- Job: close the opening in a robot vacuum's docking tower through which infrared senders guide the robot home. It must pass infrared and hide the electronics behind it.
- Datum: the deepest upright line of the tower's concave front wall; x forward, heights from the floor.
- Wall: radius 196 mm. At 71 mm to each side it stands 13.3 mm ahead of the datum.
- Niche in the wall: 142 mm wide, from height 93 to 132, corner radius 4. Its sides close in toward the back by 0.6 degrees each. In the middle of the lower side a notch, 2.7 mm wide and 0.3 mm deep, leaves room for a gate mark.
- Behind: two upright light baffles, 1.1 to 3.0 mm to each side of the middle. Their front ends slope, from 1.9 mm behind the datum at height 93 to 9.5 mm behind at 132. Light must not leak across them.
- Use: indoors, wiped and sometimes knocked.
- 100,000 a year.

The baffles settle the tilt. To keep the light lanes apart, the pane has to lie close along their sloping ends, so it leans back by 8 mm in 41, about 11 degrees, and leaves a gap of 0.1 mm.

The curved wall settles the plan. One flat pane, level with the wall in the middle, would lie 13 mm deep at its ends. I split it into three flat facets: a middle one 78 mm wide and two that turn forward by 17 degrees. Along the lower edge the ends then lie only about 3 mm behind the wall.

The material is smoke-tinted polycarbonate in a grade that passes infrared; it stands knocks. Injection moulding gives the three facets in one piece, 2 mm thick measured front to back. The gate sits in the middle of the lower edge, where the niche's notch takes its mark. The edges follow the niche's taper with 0.2 mm of play all round. Over 142 mm the pane and the niche can each vary by about 0.2 mm, 0.4 mm together; a play of 0.05 mm a side would give only 0.1 mm in all, and many panes would not go in. The pane goes in from the front and is bonded there with a gap-filling adhesive, which closes the play.

The model, in CadQuery:

```python
"""Beacon window. x runs forward from the tower's middle, 60 mm behind the datum; z is the height above the floor."""

import math
import cadquery as cq

DRAFT = 0.6  # degrees; the niche's sides and the pane's edges close in toward the back by it
DOCK = 256
RECESS_R = 196
BEACON_HALF, BEACON_Z, BEACON_FACET, BEACON_LEAN = 71, (93, 132), 39, 8


def recess_x(y):
    return DOCK - math.sqrt(RECESS_R**2 - y**2)


def beacon_opening(grow=0):
    """The niche of the beacon window; it narrows inward."""
    profile = (
        cq.Sketch()
        .rect(BEACON_Z[1] - BEACON_Z[0] + 2 * grow, 2 * (BEACON_HALF + grow))
        .vertices()
        .fillet(4 + grow)
    )
    return (
        cq.Workplane("ZY", origin=(75, 0, sum(BEACON_Z) / 2))
        .placeSketch(profile)
        .extrude(75 - 44, taper=DRAFT)
    )


def beacon_facets(depth):
    """Three facets that lean back, and what lies behind them to that depth."""
    centre, edge, height = recess_x(0) + 0.4, recess_x(BEACON_HALF + 3) - 3.4, BEACON_Z[1] - BEACON_Z[0] + 2
    front = [(edge, -BEACON_HALF - 3), (centre, -BEACON_FACET), (centre, BEACON_FACET), (edge, BEACON_HALF + 3)]
    corners = front + [(x - depth, y) for x, y in front[::-1]]
    section = cq.Wire.makePolygon([cq.Vector(x, y, BEACON_Z[0] - 1) for x, y in corners], close=True)
    lean = cq.Vector(-BEACON_LEAN, 0, height)
    return cq.Workplane(obj=cq.Solid.extrudeLinear(cq.Face.makeFromWires(section), lean))


window = beacon_facets(2).intersect(beacon_opening(-0.2))  # the play on each side, which the adhesive fills

result = window
```
